This conductor links a breaker's overload bimetal to the outgoing wire lug and also magnetises the short-circuit trip. Per pole, x is from the pole's centreline, y from the strap screw toward the lug, z from the lower seat.
- Lower seat: a 2.9 mm screw at x 6.7, y 0. The flat floor ends at x 12.5.
- Bimetal: one foot, x 1.2 to 12.2, is brazed on top from y 3.5 to 8.5. Its upright ends at y 12.5. The other foot's terminal ends at x -1.2 and must not touch.
- Steel core: a U, 20 mm high from z 8, its inner faces at y 18 (back) and x ±10.2 (legs). The bimetal's two legs carry opposite currents, so this conductor must pass up inside the U.
- Lug: on a seat at z 30, M4 screw from below at x 0, y 34.
- 20 A, 14 kA faults; 9,000 a year.

Because the bimetal's currents cancel, the strap itself is the magnet's single turn. Its riser therefore goes up through the U-shaped core, with its outer face flat against the core's back for brazing.

The riser is 7.3 mm wide, from x 1.2 to 8.5, which leaves 1.7 mm to the core's leg. It stands 3.5 mm behind the bimetal. At 2 mm thick it has 14.6 mm², the smallest section in the strap, and carries 20 / 14.6 = 1.4 A/mm².

The foot widens to 11 mm to match the bimetal's leg. Its inner edge at x 1.2 keeps 2.4 mm from the other terminal; if they touched, current would bypass the bimetal and the overload trip would not work. At the top the strap widens the other way, to x -5, to bring the lug's hole onto the pole's centreline.

Copper ETP conducts well and bends easily. A progressive die makes the stepped outline and both bends, worthwhile at 9,000 a year.

CAD program (OpenSCAD, mm):

```openscad
// Load strap. x is as in the brief, but y runs the other way, with the lug toward -y:
// the strap screw is at y -36 and the lower seat at z 10.

$fn = 96;

SHELF = 40;
PAD = 10;
LUG_Y = 70;
STRAP_T = 2;
LOAD_RISER = -53;
LOAD_SCREW = -36;
BIMETAL_Y = -47.5;
LEG_W = 11;
LEG_X = 6.7;

low = PAD + STRAP_T / 2;
high = SHELF + STRAP_T / 2;
x = LEG_X - LEG_W / 2;
eps = 0.1;

function arc(c, r, a0, a1, n = 24) =
    [for (i = [0 : n]) let (a = a0 + (a1 - a0) * i / n) c + r * [cos(a), sin(a)]];

module slab(x0, x1, y0, y1, z0, z1) {
    translate([x0, y0, z0]) cube([x1 - x0, y1 - y0, z1 - z0]);
}

module hole(point, d) {
    translate([point[0], point[1], PAD - eps])
        cylinder(d = d, h = SHELF + STRAP_T - PAD + 2 * eps);
}

// Sheet of thickness t, bent up at the riser and away at the shelf, with inside radius t.
module bent(t, lo, hi) {
    middle = 1.5 * t;
    foot = [LOAD_RISER + middle, low + middle];
    head = [LOAD_RISER - middle, high - middle];
    translate([lo, 0, 0]) rotate([90, 0, 90]) linear_extrude(hi - lo)
        polygon(concat(
            [[LOAD_SCREW, low - t / 2]],
            arc(foot, 2 * t, 270, 180),
            arc(head, t, 0, 90),
            [[-LUG_Y - 6, high - t / 2], [-LUG_Y - 6, high + t / 2]],
            arc(head, 2 * t, 90, 0),
            arc(foot, t, 180, 270),
            [[LOAD_SCREW, low + t / 2]]
        ));
}

difference() {
    union() {
        bent(STRAP_T, x, 8.5);
        slab(x, x + LEG_W, BIMETAL_Y + 2, LOAD_SCREW + 4, PAD, PAD + STRAP_T);
        slab(-5, 5, -LUG_Y - 6, LOAD_RISER - 5, SHELF, SHELF + STRAP_T);
    }
    hole([LEG_X, LOAD_SCREW], 3.2);
    hole([0, -LUG_Y], 4.5);
}
```
